Design the screw that meters grease and filled sealant in a small dispenser. It should deliver 50 ml/min at 300 rpm, downward when it turns clockwise as seen from the motor above.

Zero is the face of the drive shaft that takes its thrust; depths run down.
- **Drive shaft:** the face is a ring from 6 mm diameter outward. Above it is a hexagon socket, 5 mm across flats and 6.3 deep. A screw presses from the side, 3 mm above zero.
- **Lip seal:** for an 8 mm shaft, from 2 to 6. The auger is pushed up through it at every cleaning.
- **Feed port:** 11 mm, centred at 12.5.
- **Barrel:** 12.3 mm hard-coated bore, from 19.9 to 57.

Loads at a stall are 0.5 N m and 450 N upward. We use 300 a year.

Fillers wear the flight and the seal's track, so the auger is stainless 420, turned in one piece and hardened, with the track ground.

The flight is 12 mm outside, which leaves 0.15 mm to the barrel all round, and 7 mm at the root. With 7.5 mm pitch the channel has 14.6 mm² of section. Half the surface travel of 38 mm, times 0.7 for drag and leakage, gives 0.19 ml a turn, or 57 ml/min. The flight is left-handed, to deliver in the stated direction.

It starts at 21 mm, inside the barrel. Above it a plain 8 mm neck passes port and seal.

The hexagon is 4.9 mm across flats and 5.7 mm across corners, so it goes through the lip without touching. A 2 mm cone then opens the lip. Taken as a 4.9 mm round bar, the hexagon sees 22 MPa in shear at 0.5 N m. A 7 mm shoulder bears the thrust.

The model, in FreeCAD:

```python
"""Auger. z = 0 is the shoulder that bears on the drive shaft. The flight is left-handed: it delivers when it turns clockwise as seen from the motor."""

from math import ceil, cos, radians, sin, tan

import FreeCAD as App
import Part
from FreeCAD import Vector

SLIP = 0.04  # the plain relief between neck and flight is this much under the root's diameter
HEX_AF, HEX_L, HEX_PLAY, HEX_BLANK_D, HEX_TIP_D, CENTRE_D = 5, 6, 0.1, 6, 4.6, 2  # the play comes off the auger's flats
AUGER_NECK_D = 8
AUGER_NECK_L, AUGER_SHOULDER_D, AUGER_LEAD = 18, 7, 2  # a cone from the shoulder opens the seal's lip
AUGER_D, AUGER_ROOT_D, FLIGHT_L, FLIGHT_W, FLIGHT_ANGLE = 12, 7, 36, 1, 30  # trapezoidal, with that width at the crest
AUGER_PITCH = 7.5  # augers of 5 and 10 pitch fit the same bore and socket
AUGER_RELIEF, AUGER_NOSE = 3, 1.5
CHANNEL_FLOOR = AUGER_PITCH - FLIGHT_W - (AUGER_D - AUGER_ROOT_D) * tan(radians(FLIGHT_ANGLE / 2))
AUGER_L = AUGER_NECK_L + AUGER_RELIEF + FLIGHT_L


def turned(*corners):
    """Round piece, from the corners of its half section as (diameter, z)."""
    points = [Vector(d / 2, 0, z) for d, z in corners]
    half = Part.Face(Part.makePolygon(points + points[:1]))
    return half.revolve(Vector(0, 0, 0), Vector(0, 0, 1), 360)


first, deep = -AUGER_NECK_L - AUGER_RELIEF, AUGER_D / 4
root = AUGER_ROOT_D / 2
turns = ceil(FLIGHT_L / AUGER_PITCH) + 2
helix = Part.makeLongHelix(AUGER_PITCH, turns * AUGER_PITCH, root, 0, True)
mouth = CHANNEL_FLOOR / 2 + deep * tan(radians(FLIGHT_ANGLE / 2))
profile = Part.makePolygon([
    Vector(root, 0, -CHANNEL_FLOOR / 2),
    Vector(root + deep, 0, -mouth),
    Vector(root + deep, 0, mouth),
    Vector(root, 0, CHANNEL_FLOOR / 2),
    Vector(root, 0, -CHANNEL_FLOOR / 2),
])
groove = Part.Wire(helix.Edges).makePipeShell([profile], True, True)
groove.rotate(Vector(0, 0, 0), Vector(0, 0, 1), 90)
groove.translate(Vector(0, 0, first - (turns - 1) * AUGER_PITCH))

auger = turned((0, first), (AUGER_D, first), (AUGER_D, AUGER_NOSE - AUGER_L), (AUGER_ROOT_D - 1, -AUGER_L), (0, -AUGER_L))
auger = auger.cut(groove)

# shank, with its centre hole
shank = turned((0, HEX_L - CENTRE_D / 2), (CENTRE_D, HEX_L), (HEX_TIP_D, HEX_L), (HEX_BLANK_D, HEX_L - 1), (HEX_BLANK_D, 0),
               (AUGER_SHOULDER_D, 0), (AUGER_NECK_D, -AUGER_LEAD), (AUGER_NECK_D, -AUGER_NECK_L),
               (AUGER_ROOT_D - SLIP, -AUGER_NECK_L), (AUGER_ROOT_D - SLIP, first), (0, first))
corner = (HEX_AF - HEX_PLAY) / 2 / cos(radians(30))
angles = [radians(30 + 60 * i) for i in range(6)]
points = [Vector(corner * cos(a), corner * sin(a), 0) for a in angles]
hexagon = Part.Face(Part.makePolygon(points + points[:1])).extrude(Vector(0, 0, HEX_L))
flats = Part.makeCylinder(AUGER_NECK_D / 2, HEX_L).cut(hexagon)
shank = shank.cut(flats).removeSplitter()

result = auger.fuse(shank)
Part.show(result)
```
